Design the rod that joins the piston of a 20 mm air cylinder to a tool plate. All lengths start at its front end.

- The front end stands 2 mm deep in a plate slot 8.2 mm wide. An M5 screw enters it by 8.1 mm and is tightened to 3.5 N m.
- A rod seal and a 10 mm plain bush run on it. Retracted, the seal's lip sits 5 mm from the front end.
- A piston with a 5 mm bore sits from 67.5 to 82.5 mm. A thin M5 nut, 2.5 mm high, clamps it at 2 N m.
- Nothing may reach past 86.7 mm.

The rod pushes with 314 N and pulls with 236 N, 50 mm each way, in dry indoor air with paper dust. We build 2,000 a year.

A seal and a bush slide on this rod, so it is 303 stainless, turned at both ends, ground and hard chromed. It is ground to 9.95 mm, and the chrome brings it to about 9.97 mm in the 10 mm bush.

Two flats, 8 mm apart, sit in the plate's slot and hold the rod against the screw's torque. They are 3.5 mm long and end in a ramp, so they stop short of the seal when retracted and lift its lip gently at assembly. The M5 thread is 12 mm deep.

At the rear a shoulder at 67.5 mm carries the piston on a 4.97 mm spigot. Spigot and stud are masked from the chrome, which would tighten the thread. A 3.8 mm relief ends the thread just inside the piston. The nut's pull of about 2 kN puts 2,000 / 11.3 = 176 MPa on it. The rod ends at 85.8 mm.

CAD program (OpenSCAD, mm):

```openscad
// Piston rod.

$fn = 96;

EDGE = 0.3;
BODY_L = 87;
RING_AT = 2.1;
M5 = 5;
M5_DRILL = 4.2;
PLATE_GAP = 2;
PILOT_DEPTH = 2;  // how deep the rod's front end stands in the plate's slot
ROD_X = -PLATE_GAP - PILOT_DEPTH;  // the rod's front end, retracted, from the cylinder's front face
RUN_FIT = 0.05;  // off the rod's diameter, before 0.01 of chrome a side
END_THREAD = 12;
END_DRILLED = 15;
FLAT_DEPTH = 1;
RING_T = 1;
FLANGE_T = 4.6;
FLANGE_AT = RING_AT + RING_T;
FLANGE_END = FLANGE_AT + FLANGE_T;
ROD_D = 10;
SPIGOT_D = 5;  // the spigot is no wider than its thread, which leaves the nut a full seat
SPIGOT_FIT = 0.03;
ROD_FLAT_L = 3.5;
ROD_FLAT_RAMP = 0.5;  // the ramp lifts the rod seal over the flats' shoulder
PISTON_LAND = 1;
PISTON_RIM = 1.2;
CUP_GROOVE = 2.5;
MAGNET_T = 3;
MAGNET_PLAY = 0.2;
NECK_L = 0.7;
LIP_L = 0.5;
PAD_T = 2;
// M5 end of the rod
STUD_L = 5;
STUD_RELIEF_D = 3.8;
STUD_RELIEF = 1.6;
STUD_CHAMFER = 0.6;
HUB_L = (MAGNET_T + MAGNET_PLAY) / 2;
CUP_AT = HUB_L + PISTON_LAND;
PAD_AT = CUP_AT + CUP_GROOVE + PISTON_RIM;
HALF_L = PAD_AT + NECK_L + LIP_L;
PISTON_X = BODY_L - FLANGE_END - PAD_T - PAD_AT;  // middle of the piston, retracted, from the cylinder's front face
ROD_SHOULDER = PISTON_X - HALF_L - ROD_X;
ROD_SPIGOT_END = ROD_SHOULDER + 2 * HALF_L - STUD_RELIEF - 0.1;
ROD_L = ROD_SPIGOT_END + STUD_L;

rod = ROD_D - RUN_FIT;
spigot = SPIGOT_D - SPIGOT_FIT;
eps = 0.01;

// A solid turned about the z axis, from [diameter, z] corners.
module turned(outline) {
    rotate_extrude()
        polygon([for (p = outline) [p[0] / 2, p[1]]]);
}

// Length of a 118 degree drill's point.
function point_of(d) = d / 2 / tan(59);

// A blind hole up from z = 0 with its drill point, a 90 degree countersink and a thread at its major diameter.
module drilled(d, depth, sink, thread, thread_depth) {
    turned([
        [0, -eps],
        [sink + 2 * eps, -eps],
        [thread, (sink - thread) / 2],
        [thread, thread_depth],
        [d, thread_depth],
        [d, depth],
        [0, depth + point_of(d)]
    ]);
}

// What two flats take off a rod, from its front end.
module spanner_flats(d, length, ramp) {
    flat = d / 2 - FLAT_DEPTH;
    outside = d / 2 + 1;
    for (a = [0, 180])
        rotate([0, 0, a])
            rotate([90, 0, 90])
                linear_extrude(height = 2 * d, center = true)
                    polygon([
                        [flat, -eps],
                        [outside, -eps],
                        [outside, length + ramp + 1],
                        [d / 2 - ramp, length],
                        [flat, length]
                    ]);
}

difference() {
    turned([
        [0, 0],
        [rod - 2 * EDGE, 0],
        [rod, EDGE],
        [rod, ROD_SHOULDER],
        [spigot, ROD_SHOULDER],
        [spigot, ROD_SPIGOT_END - EDGE],
        [spigot - 2 * EDGE, ROD_SPIGOT_END],
        [STUD_RELIEF_D, ROD_SPIGOT_END],
        [STUD_RELIEF_D, ROD_SPIGOT_END + STUD_RELIEF],
        [M5, ROD_SPIGOT_END + STUD_RELIEF],
        [M5, ROD_L - STUD_CHAMFER],
        [M5 - 2 * STUD_CHAMFER, ROD_L],
        [0, ROD_L]
    ]);
    drilled(M5_DRILL, END_DRILLED, M5 + 2 * EDGE, M5, END_THREAD);
    spanner_flats(ROD_D, ROD_FLAT_L, ROD_FLAT_RAMP);
}
```
